Three small servo motors in a robot's elbow and forearm each drive a 6 mm wide HTD 3M belt through this 36-tooth pulley. The Ø8 shaft is 10 mm long from its shoulder and has a round-ended key 2 wide and 7.5 long, 0.75 proud; the belt's middle must run 6.75 mm from the shoulder, a mounting plate lies 1 mm behind the shoulder, and an M3 end screw with a separate disc closes the outer end. Peak torque is 0.67 N m and top speed 8,000 rpm, under covers, with 2,400 pulleys needed each year.

The belt line lies far out on a short shaft, so the pulley starts with a 2 mm hub at the shoulder. Only then come the 1 mm flange and the teeth. That also keeps the Ø37 flange 3 mm clear of the plate. The Ø20 hub leaves 5 mm outside the keyway floor.

The teeth run from 3 to 10.5 mm, which centres the 6 mm belt at 6.75. They are open at the far end: the belt slides on there, and the end disc then closes it in. The shaft stops 0.5 mm inside the face, so the screw clamps the pulley.

I turn it from 6061-T6 to keep the motor's inertia low, mill the grooves and broach the keyway. At peak the key pushes 0.67 / 0.004 = 168 N on 0.75 × 5.5 mm of straight flank, or 41 MPa, which the alloy bears.

The model, in CadQuery:

```python
"""Wrist pulley."""

import math
import cadquery as cq

BREAK = 0.3

# The servo motor's shaft and its key
SHAFT, KEY = 8, 2

# An HTD groove after ISO 13050: a round root, flanks that open by the flare, and a radius at each tip. cord: the pitch line's height.
PITCH, CORD, ROOT, DEEP, TIP, FLARE = 3, 0.38, 0.95, 1.28, 0.27, 8

# A toothed pulley. Its flange lies at z = step, its teeth run from there to z = length.
TEETH, STEP, FLANGE, LENGTH = 36, 2, 1, 10.5
OUTSIDE = round(PITCH * TEETH / math.pi - 2 * CORD, 2)
RIM = round(OUTSIDE + PITCH)
TEETH_FROM = STEP + FLANGE

PULLEY_HUB = 20  # a hub fills the step below the flange
KEYWAY = 5  # DIN 6885: from the axis to the keyway's floor


def polar(radius, angle, centre=(0, 0)):
    return (centre[0] + radius * math.cos(math.radians(angle)), centre[1] + radius * math.sin(math.radians(angle)))


def pulley_blank(edge=0.2):
    hub = cq.Workplane("XY").circle(PULLEY_HUB / 2).extrude(STEP).faces("<Z").chamfer(edge)
    flange = (
        cq.Workplane("XY", origin=(0, 0, STEP))
        .circle(RIM / 2).extrude(FLANGE)
        .faces("|Z").chamfer(edge)
    )
    toothed = (
        cq.Workplane("XY", origin=(0, 0, TEETH_FROM))
        .circle(OUTSIDE / 2).extrude(LENGTH - TEETH_FROM)
        .faces(">Z").chamfer(edge)
    )
    return (
        hub.union(flange).union(toothed)
        .cut(cq.Workplane("XY").circle(SHAFT / 2).extrude(LENGTH))
        .faces("<Z or >Z").edges(cq.selectors.RadiusNthSelector(0)).chamfer(BREAK)
    )


def groove_flank():
    """The +y half of the groove on +x: its bottom, the ends of its straight flank, and the middle and the end of the tip radius."""
    r = OUTSIDE / 2
    root = (r - DEEP + ROOT, 0)
    beside = cq.Vector(*polar(ROOT + TIP, 90 + FLARE, root))
    way = cq.Vector(*polar(1, FLARE))
    along = beside.dot(way)
    centre = beside + way * (math.sqrt(along ** 2 + (r - TIP) ** 2 - beside.Length ** 2) - along)
    tip = (centre.x, centre.y)
    crest = math.degrees(math.atan2(tip[1], tip[0]))
    return [(r - DEEP, 0), polar(ROOT, 90 + FLARE, root),
            *(polar(TIP, angle, tip) for angle in (FLARE - 90, (FLARE - 90 + crest) / 2, crest))]


def grooves():
    """The grooves, from the flange to the end face."""
    bottom, *half = groove_flank()
    other = [(x, -y) for x, y in half]
    pitch = 360 / TEETH

    def at(point, angle):
        return polar(math.hypot(*point), math.degrees(math.atan2(point[1], point[0])) + angle)

    gaps = (
        cq.Workplane("XY", origin=(0, 0, TEETH_FROM))
        .circle(RIM)
        .moveTo(*other[3])
    )
    for k in range(TEETH):
        a = k * pitch
        gaps = (
            gaps.threePointArc(at(other[2], a), at(other[1], a))
            .lineTo(*at(other[0], a))
            .threePointArc(at(bottom, a), at(half[0], a))
            .lineTo(*at(half[1], a))
            .threePointArc(at(half[2], a), at(half[3], a))
            .threePointArc(polar(OUTSIDE / 2, a + pitch / 2), at(other[3], a + pitch))
        )
    return gaps.close().extrude(LENGTH)


keyway = cq.Workplane("XY").box(KEYWAY, KEY, LENGTH, centered=(False, True, False))

result = pulley_blank().cut(grooves()).cut(keyway)
```
